This part fills the gap round a pivot pin in a robot's forearm. It passes a locknut's clamping force to the bearings, and carries the pin in one wall of the fork.

Distances are from the outer face of the nearer bearing's inner ring:
- Pin: 59.98 mm in diameter up to 86 mm, where its M55 thread begins.
- For the first 4 mm, nothing over 67 mm in diameter, to clear the bearing's cage.
- A 70 mm lip seal lies from 6 to 14 mm, its lip at 8.5 mm.
- The fork's wall lies from 49 to 89 mm and has a 70 mm bore.
- The locknut follows beyond the wall. It must clamp the bearings without squeezing the fork.

Loads: 40 kN from the nut, and 37 kN sideways from the wall. Sixty are needed a year.

The nut must press on this sleeve and never on the fork, so the sleeve is 91 mm long and stands 2 mm proud of the wall. The clamping force then runs from nut to sleeve to bearings, and leaves the fork alone.

The outside is 69.96 mm, a slide fit in the wall and the right size for the seal. The bore is 60 mm. At the bearing's end the outside drops to 67 mm for 4 mm and widens again over the next 2, so full size is reached before the lip.

That narrow end is the weakest place. With chamfers of 0.5 mm at rim and bore it bears on 499 mm², or 80 MPa under 40 kN. It meets the small end of the bearing's inner ring, whose chamfer the bearing tables leave open; even one of 1.5 mm, as at the large end, would leave 304 mm², or 132 MPa. Sideways, 37 kN over 60 x 37 mm of pin is 17 MPa. C45 is ample. The sleeve is turned from tube, outside and bore in one chucking, which keeps seal track and pin concentric.

The part in FreeCAD (millimetres):

```python
"""Tail sleeve. The nut's end is at z = 0; the bearing's end, from which the brief measures, is at z = 91."""

import FreeCAD as App
import Part
from FreeCAD import Vector

EDGE = 0.5
PLAY = 0.04  # off the shaft of a slip fit
TAIL_OUT = 112
LINK_EYE_HALF = 27

# 32012, KM11
BORE = 60
SHOULDER = 67
RELIEF = 4
SLEEVE = 70
SPIGOT = 4

LINK_CONE = LINK_EYE_HALF - SPIGOT
SLEEVE_PROUD = 2

length = TAIL_OUT - LINK_CONE + SLEEVE_PROUD
bore = BORE / 2
shoulder = SHOULDER / 2
land = (SLEEVE - PLAY) / 2

# A body of revolution about Z, its square outer edges chamfered
profile = [
    Vector(bore, 0, EDGE),
    Vector(bore + EDGE, 0, 0),
    Vector(land - EDGE, 0, 0),
    Vector(land, 0, EDGE),
    # From the cone's face, under its cage, up to the seal's land
    Vector(land, 0, length - RELIEF - 2),
    Vector(shoulder, 0, length - RELIEF),
    Vector(shoulder, 0, length - EDGE),
    Vector(shoulder - EDGE, 0, length),
    Vector(bore + EDGE, 0, length),
    Vector(bore, 0, length - EDGE),
]
face = Part.Face(Part.makePolygon(profile + profile[:1]))

result = face.revolve(Vector(0, 0, 0), Vector(0, 0, 1), 360)
Part.show(result)
```
